- Overhung pivot pin that joins a levelling link to a cast aluminium lever on a palletizing arm.
- Datum: the lever's flange seat, mm; distances run towards the link.
- Lever: 50 H7 bore from the seat to 43, six M8 threads on 78. Up to 102 is free round the pin for a flange.
- Link eye: begins at 46, 62 wide. A seal for a 50 shaft sits in its first 9 mm.
- Two taper roller bearings, 40 × 68 × 19, fill 55 to 99 with a 6 gap between them.
- A self-locking M35 × 1.5 nut, 8 wide, preloads them from the far end.
- Load: up to 37 kN across the pin at the middle of the eye, in either direction. The link swings; the pin doesn't turn.
- The pin must be drawn out from the flange side for service.
- Three per robot, 1,200 a year, in a dusty hall.

One end carries everything, so bending decides. The weakest loaded place is the step down to the 40 mm bearing seat, 22 mm short of the load: 37,000 × 22 / (π × 40³ / 32) = 130 MPa. Tempered 42CrMo4 bar carries that with room for the notch at the step, but only if the corner is rounded. In a sharp one, a load that reverses can start a crack, so the corner has a radius of 0.8, which the bearing's 1 mm corner clears.

One land serves twice. It enters the lever's bore and goes on as the running surface for the seal. At the seal's 49.94 mm all along, it would be too loose in the bore, by 0.06 to 0.085 mm. Even at class 12.9, the six M8 screws hold the flange by friction only to about 6 × 29.5 × 0.15 = 27 kN, so 37 kN would shift the pin to and fro in the aluminium. The land is therefore 50 r6 (50.034 to 50.050 mm) from the seat to 43. That is tight in the bore by 0.009 to 0.05 mm, and still tight at 35 °C, though the aluminium grows more than the steel. From there it tapers within 1 mm to 49.94 for the seal. The pin goes in with the lever warmed by 80 °C, which opens the bore by 0.086 mm. A puller on the six M6 threads draws it with at most about 38 kN, 6.3 kN on each. Land, bearing seat, thread and the flange's bearing face are turned in one chucking, so they run true to each other, and land and seat are then ground.

The flange is 100 mm across and 8 mm thick, with six 9 mm holes. The thread's end is relieved to 32 mm to start the nut.

For removal, the flange's back has six M6 threads on 38 mm for a puller. There is also an M8 thread in the centre.

The part in build123d (millimetres):

```python
"""Link pin. Z = 0 is the near face of the link's eye, and Z points away from the lever; the flange seat, the brief's datum, is at Z = -46."""

import math
from collections import namedtuple
from functools import cache
from build123d import *

def polar(radius, angle, centre=(0, 0)):
    return centre[0] + radius * math.cos(math.radians(angle)), centre[1] + radius * math.sin(math.radians(angle))


DRAFT = 1.5
PLAY = 0.06  # what the land has under 50 where the seal runs
PITCH = {3: 0.5, 4: 0.7, 5: 0.8, 6: 1, 8: 1.25, 10: 1.5, 12: 1.75, 16: 2, 20: 2.5}
CLEARANCE = {3: 3.4, 4: 4.5, 5: 5.5, 6: 6.6, 8: 9, 10: 11, 12: 13.5, 16: 17.5, 20: 22}
DRILL_POINT, JIG_POINT = 140, 118
REAM_ROOM = 0.6  # drilled beyond the end of a reamed hole
LEAD_IN = 0.8
Bolts = namedtuple("Bolts", "d length grip spots")


def circle_of(radius, count, first=0):
    return tuple(polar(radius, first + 360 * k / count) for k in range(count))


def corners_of(width, height):
    return tuple((x * width / 2, y * height / 2) for x, y in ((1, 1), (-1, 1), (-1, -1), (1, -1)))


def up(x, y, z, turn=0):
    return Pos(x, y, z) * Rot(0, 0, turn)


def down(x, y, z, turn=0):
    return up(x, y, z, turn) * Rot(180, 0, 0)


Bearing = namedtuple("Bearing", "bore outer width cup")
B32008 = Bearing(40, 68, 19, 14.5)
Seal = namedtuple("Seal", "shaft outer width")
Nut = namedtuple("Nut", "thread pitch outer width")
Cap = namedtuple("Cap", "d thick spigot bore bolts")
Pivot = namedtuple("Pivot", "bearing seal nut rib eye cap flange flange_thick reach pin_bolts")
SEAL_SUNK = 0.5
LEVER_BORE, LAND_OVERSIZE = 43, 0.04  # the bore's length from the flange seat, and what the land has over 50 in it: r6, ground
STEP_RADIUS = 0.8  # in the corner at the first bearing, whose own corner is 1
LINK_CAP = Cap(104, 10, 6, 68, Bolts(6, 16, 4, circle_of(45, 8, 22.5)))
LINK_PIVOT = Pivot(B32008, Seal(50, 72, 8), Nut(35, 1.5, 52, 8), 6, 62, LINK_CAP, 100, 8, 46, Bolts(8, 25, 8, circle_of(39, 6)))
LINK_PIN_BLANKS = Bolts(6, 8, 0, circle_of(19, 6, 30))  # they blank the threads for a puller


def belt(*rounds):
    """An outline drawn counterclockwise round circles (x, y, radius); a negative radius is a hollow curve."""
    if len(rounds) == 1:
        return Face(Wire.make_circle(rounds[0][2], Plane((*rounds[0][:2], 0))))
    lines = []
    for (x0, y0, r0), (x1, y1, r1) in zip(rounds, rounds[1:] + rounds[:1]):
        normal = math.degrees(math.atan2(y1 - y0, x1 - x0) - math.acos((r0 - r1) / math.hypot(x1 - x0, y1 - y0)))
        lines.append(Edge.make_line(polar(r0, normal, (x0, y0)), polar(r1, normal, (x1, y1))))
    arcs = [Edge.make_tangent_arc(a @ 1, a % 1, b @ 0) for a, b in zip(lines, lines[1:] + lines[:1])]
    return Face(Wire([edge for pair in zip(lines, arcs) for edge in pair]))


def disc(d, at=(0, 0)):
    return belt((*at, d / 2))


def oblong(width, height, radius, at=(0, 0)):
    return belt(*[(at[0] + x, at[1] + y, radius) for x, y in corners_of(width - 2 * radius, height - 2 * radius)])


def slab(outline, z0, z1, edge=0, draft=DRAFT):
    """The outline drawn from z0 to z1 with draft, and its far edge rounded."""
    way = 1 if z1 > z0 else -1
    sketch = Pos(0, 0, z0) * (outline if outline.normal_at().Z * way > 0 else -outline)
    with BuildPart() as block:
        extrude(sketch, abs(z1 - z0), taper=draft)
        if edge:
            fillet(block.faces().sort_by(Axis.Z)[-1 if way > 0 else 0].edges(), edge)
    return block.part


def turned(profile):
    """A solid of revolution about Z from its corners (diameter, z)."""
    with BuildPart() as piece:
        with BuildSketch(Plane.XZ):
            Polygon(*[(d / 2, z) for d, z in profile], align=None)
        revolve(axis=Axis.Z)
    return piece.part


Cut = namedtuple("Cut", "kind place size depth")


def threaded(place, d, depth):
    return [Cut("tap", place, d, depth)]


def thread_depth(bolts):
    return math.ceil(bolts.length - bolts.grip + 2 * PITCH[bolts.d])


def tapped(place, bolts, depth=None):
    """The threads for a set of screws."""
    return [Cut("tap", place * Pos(spot), bolts.d, depth or thread_depth(bolts)) for spot in bolts.spots]


def cleared(place, bolts, past=0):
    """The clearance holes for a set of screws, in the piece that they clamp."""
    return [Cut("drill", place * Pos(*spot, bolts.grip), CLEARANCE[bolts.d], bolts.grip + past) for spot in bolts.spots]


def tap_drill(cut):
    """Diameter and depth of the hole under a thread."""
    return round(cut.size - PITCH[cut.size], 1), cut.depth + 2 * PITCH[cut.size]


def drill_tip(d, point=DRILL_POINT):
    return d / 2 / math.tan(math.radians(point / 2))


def point_before_reaming(d):
    """Large reamed holes are drilled with the jig's twist drills."""
    return JIG_POINT if d > 10 else DRILL_POINT


@cache
def cutter(kind, size, depth):
    if kind in ("face", "spot", "pocket"):
        return slab(oblong(*size) if isinstance(size, tuple) else disc(size), 0, -depth if kind == "pocket" else depth, draft=0)
    if kind == "bore":
        return turned([(0, 0), (size + 2 * LEAD_IN, 0), (size, -LEAD_IN), (size, -depth), (0, -depth)])
    if kind == "drill":
        return turned([(0, 1), (size, 1), (size, -depth), (0, -depth - drill_tip(size))])
    if kind == "ream":
        return turned([(0, 1), (size, 1), (size, -depth), (size - 0.3, -depth), (size - 0.3, -depth - REAM_ROOM), (0, -depth - REAM_ROOM - drill_tip(size - 0.3, point_before_reaming(size)))])
    core, deep = tap_drill(Cut(kind, None, size, depth))
    return turned([(0, 1), (size, 1), (size, -depth), (core, -depth), (core, -deep), (0, -deep - drill_tip(core))])


def bearing_stack(pivot):
    """Where the first bearing begins and the second ends, in the eye."""
    first = pivot.seal.width + 2 * SEAL_SUNK
    return first, first + 2 * pivot.bearing.width + pivot.rib


def pin_seat(place):
    """Where the flange of a link pin bears."""
    return place * down(0, 0, -LINK_PIVOT.reach)


def journal_profile(pivot):
    first, last = bearing_stack(pivot)
    seal, bore, thread, end = pivot.seal.shaft - PLAY, pivot.bearing.bore, pivot.nut.thread, last + pivot.nut.width + 1
    tight, mouth = pivot.seal.shaft + LAND_OVERSIZE, LEVER_BORE - pivot.reach
    return [(tight, -pivot.reach), (tight, mouth), (seal, mouth + 1), (seal, first - 0.6), (seal - 1.2, first), (bore, first), (bore, last - 6), (bore - 2, last - 5), (thread, last - 5), (thread, end - 1.5), (thread - 3, end), (0, end)]


def flange_profile(pivot):
    low = -pivot.reach - pivot.flange_thick
    return [(pivot.flange - 2, low), (pivot.flange, low + 1), (pivot.flange, -pivot.reach - 0.5), (pivot.flange - 1, -pivot.reach)]


def link_pin_profile():
    return [(0, -LINK_PIVOT.reach - LINK_PIVOT.flange_thick), *flange_profile(LINK_PIVOT), *journal_profile(LINK_PIVOT)]


LINK_PIN_BACK = pin_seat(Pos()) * Pos(0, 0, LINK_PIVOT.flange_thick)


def link_pin_cuts():
    return cleared(pin_seat(Pos()), LINK_PIVOT.pin_bolts, 1) + tapped(LINK_PIN_BACK, LINK_PIN_BLANKS) + threaded(LINK_PIN_BACK, 8, 14)


blank = turned(link_pin_profile())
cuts = link_pin_cuts()

with BuildPart() as piece:
    add(blank)
    step = bearing_stack(LINK_PIVOT)[0]
    fillet(piece.edges().filter_by(GeomType.CIRCLE).filter_by_position(Axis.Z, step - 0.1, step + 0.1).sort_by(SortBy.LENGTH)[0], STEP_RADIUS)
    for cut in cuts:
        if cut.kind == "face":
            add(cut.place * cutter(cut.kind, cut.size, cut.depth), mode=Mode.SUBTRACT)
    for kinds in (("pocket", "spot"), ("bore",), ("drill", "ream", "tap")):
        tools = [cut.place * cutter(cut.kind, cut.size, cut.depth) for cut in cuts if cut.kind in kinds]
        if tools:
            add(tools, mode=Mode.SUBTRACT)

result = piece.part
```
